- Holds a microplate down and in place in its pocket while needles dip into the wells: two springs face each other and centre it across its width, and a third presses it against the pocket's rear wall.
- Three are used in each washer, so 900 a year.
- Datum: the axis of an M3 screw, on the seat that the spring is screwed to; x toward the plate.
- The plate's edge stands at x 7.25, give or take 0.25, and its underside 2 mm above the seat.
- The seat is a recess 8.6 wide, from x -19 to 10, and 5 deep below the carrier's top.
- The plate is set down from above by hand, sometimes a little off its place, and lifted out again.
- Wanted: a grip of 1 to 4 N on the plate's lower flange.
- A hand may also press on the spring from above.
- Salt buffer drips on it.

The grip must stay soft over half a millimetre of tolerance in a very short space. A long thin strip folded up does this: 0.15 x 8 mm of spring-hard stainless 301, cut by laser and formed, which also stands the salt.

From the screwed foot the strip rises, turns over a crown 7.4 above the seat, and comes down to a nose 0.8 above the plate's underside. The crown stands 2.4 above the carrier, and the ramp below it, 20 degrees from upright, guides a misplaced plate inward.

The nose reaches 0.5 into the plate's outline. I estimate 2.5 N there, still to be tested. At the crown that gives 2.5 x 4.5 / 0.03 = 375 MPa, well within hard 301. The bends have an inside radius of 0.6, four times the thickness.

Below the nose the strip turns back to a toe 0.6 above the seat. A hand's push lands the toe there before the fold is crushed.

CAD program (CadQuery, mm):

```python
"""Plate spring."""

import cadquery as cq

CLEAR = {3: 3.4, 4: 4.5}
SHEET = 1.5
BEND_R = 1.5
CLIP_W = 8
CLIP_T = 0.15
CLIP_R = 0.6
CLIP_HEEL = 3.5
CLIP_LEGS = [6.7, 80, 6.2, -150, 4.1, -50, 2.1]


def point(place, height):
    """The point at a height across the strip, at a place along it."""
    return cq.Vector((place * cq.Location((0, height, 0))).toTuple()[0])


def bent(legs, t=SHEET, r=BEND_R):
    """The section of a bent strip that starts along x: straight, bend, straight and so on. A negative bend turns the other way."""
    here = cq.Location((0, 0, 0))
    section = cq.Sketch().segment(point(here, 0), point(here, t))
    for k, size in enumerate(legs):
        if k % 2:
            centre = r + t if size > 0 else -r
            middle, end = [
                here
                * cq.Location((0, centre, 0))
                * cq.Location((0, 0, 0), (0, 0, 1), angle)
                * cq.Location((0, -centre, 0))
                for angle in (size / 2, size)
            ]
            for side in (0, t):
                section = section.arc(point(here, side), point(middle, side), point(end, side))
            here = end
        elif size:
            end = here * cq.Location((size, 0, 0))
            for side in (0, t):
                section = section.segment(point(here, side), point(end, side))
            here = end
    return section.segment(point(here, 0), point(here, t)).assemble()


spring = (
    cq.Workplane("XZ", origin=(-CLIP_HEEL, CLIP_W / 2, 0))
    .placeSketch(bent(CLIP_LEGS, CLIP_T, CLIP_R))
    .extrude(CLIP_W)
    .cut(cq.Workplane("XY").circle(CLEAR[3] / 2).extrude(2 * CLIP_T, both=True))
)

result = spring
```
